An overhead stirrer's motor needs a housing that keeps its stator and two end shields in line. Lengths run back from the front shield's face. Angles run anticlockwise from one through bolt, seen from the front.

- Stator: 82.08 mm across, from 27 to 57.5 mm.
- Shields: 82 mm cups with 3 mm corner radii, faces at 0 and 84.5 mm. They must stay in.
- Yoke ears, 13 mm wide, lie on the front face at 0° and 180°.
- Oil tubes, 5 mm outside and 3 mm inside, end under the wall at 90°, at 6 and 78.5 mm.
- Air leaves the rear shield's skirt through eight 10 mm holes at 70.5 mm, every 45° from 22.5°.
- Leads: a grommet for a 6 mm hole, at 270° and 66 mm.
- Ribs every 90° from 45° have 6 x 1.5 mm tabs at 42.25 mm, are TIG-tacked to the wall, and carry a shell pushed with 20 N.
- It is wiped with ethanol.
- 3,000 a year.

This is a thin cylinder with holes, so I cut it flat from 1 mm DC01, roll it and butt-weld the seam. Rolling and welding alone won't hold a 0.08 mm press fit, and the ribs' tacks pull the thin wall too. So I tack the ribs on next, then dress the seam flush inside and size the bore to 82 mm on an expanding mandrel. Paint comes last, as tacking would burn it, and protects the outside. The bore is masked, as a coat 0.03 mm thick would take 0.06 mm off it.

The bore is 82 mm, 0.08 mm under the stator, so the stator is a press fit and passes its heat straight into the wall. The shields enter the same bore size for size, which lines them up.

The plain wall stops 3 mm short of each shield's face, where the corner radius begins. From there lips fold 60° over the corner and hold the shield in. Each end has two lips of 50° and two of 5°. They stand about 0.5 mm above the face, so none lies where a yoke ear must sit flat.

The oil holes are 4.5 mm. That uncovers the tube's 3 mm bore but keeps the 5 mm tube from working out. The air holes repeat the shield's eight and fall between the ribs. The rib slots are 6.2 x 1.7 mm, 0.1 mm clear on each side of the tab.

CAD program (FreeCAD, mm):

```python
"""Sleeve. The origin is on the axis, midway along: 42.25 mm behind the front shield's face. Z points to the front, and X to the through bolt at 0 degrees."""

import FreeCAD as App
import Part
from FreeCAD import Vector
from math import cos, radians, sin

SHEET = 1
STACK = 30.5
MOTOR_D, SKIRT, SHIELD_R = 84, 27, 3
FRAME_BORE, MOTOR_L = MOTOR_D - 2 * SHEET, 2 * SKIRT + STACK
LIPS = [(start + half, wide) for start, wide in ((57, 50), (142, 5)) for half in (0, 180)]  # degrees round the sleeve
LIP_FOLD = 60
LIP_L = radians(LIP_FOLD) * (SHIELD_R + SHEET / 2)
OILER_D, OILER_Z = 4.5, 6
AIR_D = 10
OUTLET_Z, OUTLET_ANGLES = 14, [22.5 + 45 * k for k in range(8)]  # air leaves here, OUTLET_Z from the rear shield's face
LEAD_HOLE = 6.2
LEAD_Z = -66
RING_T = 1.5
RIB_ANGLES = (45, 135, 225, 315)
TAB_L = 6
TAB_PLAY = 0.2
ORIGIN, Y, Z = Vector(0, 0, 0), Vector(0, 1, 0), Vector(0, 0, 1)


def radial(z, *angles):
    """Places on the axis that look outward, for holes in a wall."""
    return [App.Placement(Z * z, App.Rotation(Z, angle) * App.Rotation(Y, 90)) for angle in angles]


def cut_at(shape, tool, places):
    """Cut the tool from the shape at each place."""
    for place in places:
        shape = shape.cut(tool.transformed(place.toMatrix()))
    return shape


staked = True

inner, edge = FRAME_BORE / 2, MOTOR_L / 2 - SHIELD_R
sleeve = Part.makeCylinder(MOTOR_D / 2, 2 * edge, Z * -edge)
sleeve = sleeve.cut(Part.makeCylinder(inner, 2 * edge, Z * -edge))

if staked:
    def fold(radius, angle):
        """A point of the lip's profile, round the shield's corner."""
        a = radians(angle)
        return Vector(inner - SHIELD_R + radius * cos(a), 0, edge + radius * sin(a))

    near, far = SHIELD_R, SHIELD_R + SHEET
    profile = Part.Wire([
        Part.LineSegment(fold(near, 0), fold(far, 0)).toShape(),
        Part.Arc(fold(far, 0), fold(far, LIP_FOLD / 2), fold(far, LIP_FOLD)).toShape(),
        Part.LineSegment(fold(far, LIP_FOLD), fold(near, LIP_FOLD)).toShape(),
        Part.Arc(fold(near, LIP_FOLD), fold(near, LIP_FOLD / 2), fold(near, 0)).toShape(),
    ])
else:
    profile = Part.makePolygon([
        Vector(inner, 0, edge),
        Vector(inner + SHEET, 0, edge),
        Vector(inner + SHEET, 0, edge + LIP_L),
        Vector(inner, 0, edge + LIP_L),
        Vector(inner, 0, edge),
    ])

lips = []
for start, wide in LIPS:  # folded over the shield's corner
    lip = Part.Face(profile).revolve(ORIGIN, Z, wide)
    lips += [end.rotated(ORIGIN, Z, start) for end in (lip, lip.mirror(ORIGIN, Z))]
sleeve = sleeve.multiFuse(lips)
if not staked:
    sleeve = sleeve.removeSplitter()

oiler = Part.makeCylinder(OILER_D / 2, MOTOR_D)
oiler_z = MOTOR_L / 2 - OILER_Z
sleeve = cut_at(sleeve, oiler, radial(oiler_z, 90) + radial(-oiler_z, 90))

lead = Part.makeCylinder(LEAD_HOLE / 2, MOTOR_D)
sleeve = cut_at(sleeve, lead, radial(MOTOR_L / 2 + LEAD_Z, 270))

outlet = Part.makeCylinder(AIR_D / 2, MOTOR_D)
sleeve = cut_at(sleeve, outlet, radial(OUTLET_Z - MOTOR_L / 2, *OUTLET_ANGLES))

slot_l, slot_w = TAB_L + TAB_PLAY, RING_T + TAB_PLAY
slot = Part.makeBox(slot_l, slot_w, MOTOR_D, Vector(-slot_l / 2, -slot_w / 2, 0))
sleeve = cut_at(sleeve, slot, radial(0, *RIB_ANGLES))

result = sleeve
Part.show(result)
```
